Crews in wet gloves open and shut a drone's spray tank at every refill, and this is its lid. The HDPE neck has a male thread of 120 mm diameter and 4 mm pitch that starts 1 mm below its lip; the lip is flat from 109 to 118 mm across. A rubber ring, 115.3 mm outside, 106 mm inside and 2 mm thick, is carried in the lid and squeezed to 1.7 mm. Pumps draw out about 10 litres a minute, so a bought vent valve with an 8 mm stem and an 18 mm flange, 3 mm high, must be welded on at the centre and be shielded from sideways knocks. Contents include solvent-based products; 3,000 lids a year.

Polypropylene stands up to the chemicals and welds to a vent of its own kind. I mould the cap with a plain bore, on a core that pulls straight out, and turn the thread afterwards; moulding the thread would need a core that unscrews.

It is 127 mm across its grip ribs and 20 mm high, or 24 mm with the ring round its vent, and has a 3 mm top. The thread is 10.5 mm long, between a run-out groove above and a plain, slightly wider mouth below. That mouth centres the cap on the neck before the thread takes, which helps in gloves. Thirty-six ribs round the rim stand about 0.8 mm proud for grip.

The rubber ring sits in a 115 mm recess, so its own slight oversize keeps it in the lid. A raised ring 4 mm high surrounds the vent and stands 1 mm above it; a ring of 2 mm would leave the vent's top 1 mm exposed, where a knock from the side could still catch it. Six shallow dimples mark the top.

CAD program (build123d, mm):

```python
"""Filler cap."""

import math
from build123d import *

DRAFT = 1
NECK_D = 120
THREAD_L = 13
RUN_OUT = 4
CAP_D = 126
CAP_H = 20
GASKET_T = 1.7
Z = Vector(0, 0, 1)
ADD = Mode.ADD
CUT = Mode.SUBTRACT


def polar(r, angle):
    return r * math.cos(math.radians(angle)), r * math.sin(math.radians(angle))


def disc(d, x=0, y=0):
    with BuildSketch() as sketch:
        with Locations((x, y)):
            Circle(d / 2)
    return sketch.face()


def outline(points, r=0, inset=0):
    """A polygon, moved in by inset; a third number gives a corner its own radius."""
    corners = [Vector(*p[:2]) for p in points]
    radii = [p[2] if len(p) > 2 else r for p in points]
    if sum(a.cross(b).Z for a, b in zip(corners, corners[1:] + corners[:1])) < 0:
        corners, radii = corners[::-1], radii[::-1]
    moved = []
    for k, corner in enumerate(corners):
        a, b = (corner - corners[k - 1]).normalized(), (corners[(k + 1) % len(corners)] - corner).normalized()
        moved.append((corner + Z.cross(a + b) * (inset / (1 + a.dot(b))), radii[k] and max(radii[k] - inset * math.copysign(1, a.cross(b).Z), 0.5)))
    with BuildSketch() as sketch:
        Polygon(*[p for p, _ in moved], align=None)
        for p, radius in moved:
            if radius:
                fillet(sketch.vertices().sort_by_distance(p)[0], radius)
    return sketch.face()


def prism(face, start, end, draft=0, on=Plane.XY):
    """The face drawn from start to end along the plane's normal, narrowing by draft."""
    way = Z * abs(end - start)
    solid = Solid.extrude_taper(face, way, draft) if draft else Solid.extrude(face, way)
    return (solid if end > start else solid.mirror(Plane.XY)).moved(on.offset(start).location)


def pad(faces, start, end, draft=0, on=Plane.XY, mode=ADD):
    add([prism(f, start, end, draft, on) for f in (faces if isinstance(faces, list) else [faces])], mode=mode)


def pocket(faces, start, end, draft=0, on=Plane.XY):
    pad(faces, start, end, draft, on, CUT)


def spun(profile, at=Location(), inset=0):
    """A profile of (radius, z) turned about Z."""
    return Solid.revolve(Plane.XZ * outline(profile, inset=inset), 360, Axis.Z).moved(at)


CAP_RIM, CAP_GROOVE, GASKET_SEAT = GASKET_T + 3 - CAP_H, (0.5 - RUN_OUT, 0.5), 115


def cap_room(turned=True):
    r, start = NECK_D / 2, -1 - THREAD_L
    low, high = CAP_GROOVE
    mouth = [(0, CAP_RIM), (r + 0.6, CAP_RIM), (r, start)]  # centres the cap before its thread takes
    wall = [(r, low), (r + 0.2, low), (r + 0.2, high), (GASKET_SEAT / 2, high)] if turned else [(GASKET_SEAT / 2 + 0.2, start)]
    return spun([*mouth, *wall, (GASKET_SEAT / 2, GASKET_T), (0, GASKET_T)])


turned = True

top, r = CAP_RIM + CAP_H, CAP_D / 2
with BuildPart() as cap:
    add(spun([(0, CAP_RIM), (r - 0.3, CAP_RIM), (r - 0.6, top, 3), (0, top)]))
    pad([disc(3, *polar(r - 1, a)) for a in range(0, 360, 10)], CAP_RIM, top - 4, DRAFT)  # grip ribs
    add(spun([(13, top), (16, top), (15.5, top + 4), (13.5, top + 4)]))  # guards the vent, which is 3 high
    pocket([disc(7, *polar(r - 21, a)) for a in range(30, 360, 60)], top, top - 0.8, 30)  # dimples
    add(cap_room(turned), mode=CUT)
    pocket(disc(8), 0, top)

result = cap.part
```
